- Keeps a belt pulley from creeping off a reducer's shaft.
- Shaft: 20 mm diameter, M6 thread in its end, which stops 1 mm inside the pulley's face.
- Pulley: 20 mm bore, with a 0.5 mm chamfer at the reducer's end only. The keyway reaches 12.8 mm from the axis, and the tooth grooves begin 31 mm from it.
- The key must not work its way out either.
- Screw: M6 x 16, socket head 10 mm across.
- Axial load: below 100 N, from a belt that wanders; the shaft reverses all day.
- One per machine, 300 a year.

Because the shaft ends 1 mm short, a plate across the bore clamps the pulley and not the shaft. A standard M6 washer would fall inside the 20 mm bore.

This one is a disc of 30 mm diameter. Its radius of 15 covers the keyway's 12.8, so the key is held too, and it stays well inside the tooth grooves. The hole is 6.6 mm, normal clearance for M6.

I cut it by laser from 3 mm S235 and zinc-plate it. That leaves 12 mm of the screw in the shaft.

The disc bridges the 20 mm mouth of the bore, so full M6 preload would dish it. With 2 N m on the screw, about 1.7 kN, the bending stress at the edge of its head is 1,700/(π × 10) × 5/(3²/6) = 180 MPa, below yield. Threadlocker, not preload, keeps the screw from turning.

The model, in CadQuery:

```python
"""Pulley washer."""

import cadquery as cq

CLEARANCE = {3: 3.4, 4: 4.5, 5: 5.5, 6: 6.6, 8: 9, 10: 11, 12: 13.5, 16: 17.5}

result = cq.Workplane("XY").circle(30 / 2).circle(CLEARANCE[6] / 2).extrude(3)
```
